A pump spindle that runs at 48,000 rpm is balanced in two planes, and this part provides the lower one: it takes M3 set screws 4 mm long, fitted through a radial M12 port whose axis lies 11 mm below the motor cage. It sits on a 17-4PH shaft, on a 14.02 mm seat that runs from the cage's lower face, the datum, to 15 mm below, and it enters the pump together with the shaft, through the motor's 34.6 mm bore. Around it the windings reach 7 mm below the datum, and the lower bearing's housing begins at 22 mm; shaft and ring may warm by 100 K in rough vacuum, and 1,000 rings are needed a year.

The screws must face the port, so the ring has an 8 mm thick flange centred 11 mm below the cage, with eight radial M3 holes 45° apart. A 19 mm neck fills the 7 mm between flange and cage.

The flange is 32 mm across. That passes the motor's bore with 1.3 mm all round and still sets the screws well out. A 0.2 g screw centred 14 mm from the axis pulls outward with 0.0002 × 0.014 × 5,027² = 71 N, which its 4 mm of thread carries easily. The drilled holes end 2 mm short of the bore.

Stainless 420 expands almost like the shaft. With 304 the fit would lose about 14 × 6e-6 × 100 = 0.008 mm of its 0.02 mm grip when warm. The ring is turned, drilled and tapped, and its bore is ground for the shrink fit.

CAD program (build123d, mm):

```python
"""Balance ring, neck up: z = 0 is the flange's lower face, 15 mm below the cage's.

PURGE (the M12 port: angle, radius, height) and CORE_Z are places in the pump, whose zero lies 40 mm lower.
"""

from math import cos, radians, sin
from build123d import *

PURGE = (135, 103, 44)
SEAT_D = 14
COLLAR_D = 19
TRIM_RING_D, TRIM_RING_T, TRIM_RING_HOLES = 32, 8, 8  # the second balancing plane, in line with the purge port
CORE_Z = 60
END_RING_T = 5
TRIM_DEEP = 5


def polar(r, angle):
    return r * cos(radians(angle)), r * sin(radians(angle))


def port(angle, radius, z):
    """A plane square to a radius, facing outward; here, the mouth of a screw hole."""
    return Plane((*polar(radius, angle), z), x_dir=(0, 0, 1), z_dir=polar(1, angle))


TRIM_RING_Z = PURGE[2] - TRIM_RING_T / 2
TRIM_RING_FACES = [port(a, TRIM_RING_D / 2, TRIM_RING_T / 2) for a in range(0, 360, 360 // TRIM_RING_HOLES)]
CAGE_Z = CORE_Z - END_RING_T
TRIM_RING_H = CAGE_Z - TRIM_RING_Z
TRIM_RING = [(TRIM_RING_D, 0), (TRIM_RING_D, TRIM_RING_T), (COLLAR_D, TRIM_RING_T), (COLLAR_D, TRIM_RING_H)], [(SEAT_D, 0), (SEAT_D, TRIM_RING_H)]
DOWN = (Align.CENTER, Align.CENTER, Align.MAX)


def turned(section):
    """A section revolved about Z."""
    points = section[0] + section[1][::-1]
    with BuildPart() as part:
        with BuildSketch(Plane.XZ) as half:
            Polygon(*[(p[0] / 2, p[1]) for p in points], align=None)
            for d, z, size in (p for p in points if len(p) == 3):
                (chamfer if size > 0 else fillet)(half.vertices().sort_by_distance((d / 2, z, 0))[0], abs(size))
        revolve(axis=Axis.Z)
    return part.part


def holes(face, places, d, depth):
    """Sinks holes into the part being built, from a plane that faces out of it."""
    with Locations(face), Locations(*places):
        Cylinder(d / 2, depth, align=DOWN, mode=Mode.SUBTRACT)


MIDDLE = [(0, 0)]

with BuildPart() as trim:
    add(turned(TRIM_RING))
    for face in TRIM_RING_FACES:
        holes(face, MIDDLE, 2.5, TRIM_DEEP + 2)
        holes(face, MIDDLE, 3, TRIM_DEEP)

result = trim.part
```
